This core carries the winding of a 250 W three-phase motor, two poles, for 50 and 60 Hz.

Outside, it is shrunk into an aluminium housing bored 112 mm, tolerance 0 to −0.035, which must still grip when warm; the seat is 45 mm long. Inside turns a rotor of 59.4 mm diameter, which may sit 0.035 mm off centre.

The winding needs 24 equal slots. Each takes 80 wires of 0.67 mm, drawn in through the slot's mouth from the bore, within a liner of 0.25 mm film. A film wedge closes the slot behind the mouth. Wire should fill no more than half of the lined slot.

The core holds back 4 N m at pull-out. It is varnished together with the winding. 10,000 a year.

The bore is 60 mm, which leaves a 0.3 mm air gap, ample for a 0.035 mm offset. The core is a 45 mm stack of 0.5 mm M400-50A sheets, stamped and interlocked, to keep eddy losses low.

80 wires are 80 × 0.353 = 28 mm² of copper. The slot has about 69 mm², so even with the liner the wire fills just under half. The slots widen outward to a round end of 3.4 mm radius, so the teeth between them stay parallel, 3.6 mm wide, and carry the flux evenly. The mouth is 2.2 mm, three wires wide, and the tooth tips are 1 mm thick, two sheets, so they stamp cleanly.

Behind the slots a ring of 12.6 mm carries the flux round from pole to pole, which a two-pole motor needs thick.

The outside is ground true to the bore at 112.09 mm, +0.022/0. That gives 0.09 to 0.15 mm of interference, so the grip lasts while the aluminium grows.

The model, in CadQuery:

```python
"""Stator core."""

from math import cos, radians, sin, tan
import cadquery as cq

CORE_L = 45
STATOR_D = 112
STATOR_BORE = 60
SLOTS, SLOT_MOUTH, SLOT_IN, SLOT_AT, SLOT_R = 24, 2.2, 31, 40, 3.4
FLANK = radians(180 / SLOTS)
STATOR_FIT = STATOR_D + 0.09  # shrunk into the housing


def slot_section(inset, start, centre=SLOT_AT, radius=SLOT_R):
    """A stator slot between parallel-sided teeth, from x = start to its round end."""
    r = radius - inset
    x, y = centre - r * sin(FLANK), r * cos(FLANK)
    low = y - (x - start) * tan(FLANK)
    return (
        cq.Workplane("XY")
        .moveTo(x, y)
        .lineTo(start, low)
        .lineTo(start, -low)
        .lineTo(x, -y)
        .threePointArc((centre + (r if centre > start else -r), 0), (x, y))
        .close()
    )


stock = 0

slot = slot_section(0, SLOT_IN).extrude(CORE_L).val()
slots = (
    cq.Workplane("XY")
    .polarArray(0, 0, 360, SLOTS)
    .eachpoint(lambda loc: slot.moved(loc))
)
mouths = (
    cq.Workplane("XY")
    .polarArray(STATOR_BORE / 2, 0, 360, SLOTS)
    .rect(4, SLOT_MOUTH)
    .extrude(CORE_L)
)

result = (
    cq.Workplane("XY")
    .circle(STATOR_FIT / 2 + stock)
    .circle(STATOR_BORE / 2)
    .extrude(CORE_L)
    .cut(slots)
    .cut(mouths)
)
```
